Five harnesses from a control cabinet plug in beside a robot's base and dive through the steel deck. Design the housing that carries their sockets and covers the cables.

Datum: a point on the deck; x along the deck's edge, y toward the base.
- Deck threads: four M6 at x ±400, y ±35.
- Room: x ±440; y from -68 to +72.
- Deck slot 300 × 40 mm, centred at (0, 7). The 14 mm harnesses turn down into it with a 48 mm bend radius.
- Panel sockets facing away from the base: one M25, one M32, three M40. The M40 flanges are 50 mm across, their nuts 46 mm.
- A 6 mm sensor cable arrives from the base's side at x = -170.
- An M6 earth stud on bare metal.
- Weld spatter; plugs pulled by hand.
- 300 a year.

This is a long cover with a socket panel, so I fold it as one tray from 2 mm DC01 sheet, open toward the deck. Laser cutting puts every hole in the flat blank, and four folds make it stiff without welding.

The deck's threads set the length: 850 mm leaves 25 mm beyond the end screws. At 130 mm wide, a harness leaving a socket can make its 48 mm bend and drop into the slot. The height of 87 mm puts the sockets at mid-wall, with 18.5 mm above and below an M40 flange. The top rests on four 85 mm hexagon standoffs, screwed into the deck's M6 threads, and an M6 × 10 screw holds it down on each.

Sockets sit 60 mm apart, which leaves 10 mm between M40 flanges and about 7 mm between the corners of their nuts. Their holes are 0.5 mm over the thread. A 6.6 mm hole at x = 200 takes the earth stud, and its seat is masked from the powder coat. In the opposite wall, a 40 × 40 mm notch at the deck lets the sensor cable in, so that the duct can be lifted off over it.

CAD program (FreeCAD, mm):

```python
"""Connector duct."""

import math
import FreeCAD as App
import Part
from FreeCAD import Vector

CLEAR = {3: 3.4, 5: 5.5, 6: 6.6, 8: 9, 10: 11, 12: 13.5, 16: 17.5, 20: 22}
SHEET, SHEET_R = 2, 2
PX = Vector(1, 0, 0)
PY = Vector(0, 1, 0)
PZ = Vector(0, 0, 1)


def grid(xs, ys):
    return [(x, y) for x in xs for y in ys]


def both(size):
    return (-size, size)


DUCT_L, DUCT_W, DUCT_H, DUCT_Y = 850, 130, 87, 372
DUCT_SCREWS, DUCT_NOTCH_X, DUCT_NOTCH = grid(both(400), both(35)), -170, (40, 40)
SOCKETS = {"Signal": (25, 12, 0), "Wrist": (32, 17, 0), "Swivel": (40, 4, 0), "Shoulder": (40, 4, 60), "Elbow": (40, 4, 120)}  # thread, pins and the key's angle
DUCT_SOCKETS, SOCKET_PLAY = (-120, -60, 0, 60, 120), 0.5
EARTH_AT = (200, DUCT_Y)


def block(xs, ys, zs):
    return Part.makeBox(xs[1] - xs[0], ys[1] - ys[0], zs[1] - zs[0], Vector(xs[0], ys[0], zs[0]))


def channel(x_dir, across, depth, length):
    """Sheet folded up on two sides; x_dir lies across the bends."""
    normal = x_dir.cross(PZ)
    a, r = across / 2, SHEET + SHEET_R
    c = math.sqrt(0.5)

    def at(x, z):
        return x_dir * x + PZ * z - normal * (length / 2)

    def line(p, q):
        return Part.LineSegment(at(*p), at(*q)).toShape()

    def bend(p, q, side, radius):
        middle = (side * (a - r + radius * c), r - radius * c)
        return Part.Arc(at(*p), at(*middle), at(*q)).toShape()

    section = Part.Wire([
        line((-a, depth), (-a, r)),
        bend((-a, r), (r - a, 0), -1, r),
        line((r - a, 0), (a - r, 0)),
        bend((a - r, 0), (a, r), 1, r),
        line((a, r), (a, depth)),
        line((a, depth), (a - SHEET, depth)),
        line((a - SHEET, depth), (a - SHEET, r)),
        bend((a - SHEET, r), (a - r, SHEET), 1, SHEET_R),
        line((a - r, SHEET), (r - a, SHEET)),
        bend((r - a, SHEET), (SHEET - a, r), -1, SHEET_R),
        line((SHEET - a, r), (SHEET - a, depth)),
        line((SHEET - a, depth), (-a, depth)),
    ])
    return Part.Face(section).extrude(normal * length)


def folded_tray(length, width, depth):
    """Sheet folded up on four sides, its outside on z = 0."""
    bends = 2 * (SHEET + SHEET_R)
    ends = channel(PX, length, depth, width - bends)
    sides = channel(PY, width, depth, length - bends)
    return ends.fuse(sides).removeSplitter()


def make_connector_duct():
    """z points down from its top."""
    duct = folded_tray(DUCT_L, DUCT_W, DUCT_H)
    cuts = [Part.makeCylinder(CLEAR[6] / 2, SHEET, Vector(x, y, 0), PZ) for x, y in DUCT_SCREWS]
    for x, (d, *_) in zip(DUCT_SOCKETS, SOCKETS.values()):
        cuts.append(Part.makeCylinder((d + SOCKET_PLAY) / 2, SHEET, Vector(x, -DUCT_W / 2, DUCT_H / 2), PY))
    cuts.append(Part.makeCylinder(CLEAR[6] / 2, SHEET, Vector(EARTH_AT[0], -DUCT_W / 2, DUCT_H / 2), PY))  # the earth stud, on bare metal
    cuts.append(block([DUCT_NOTCH_X + x for x in both(DUCT_NOTCH[0] / 2)], (DUCT_W / 2 - 3, DUCT_W / 2), (DUCT_H - DUCT_NOTCH[1], DUCT_H)))
    return duct.cut(cuts).removeSplitter()


result = make_connector_duct()
Part.show(result)
```
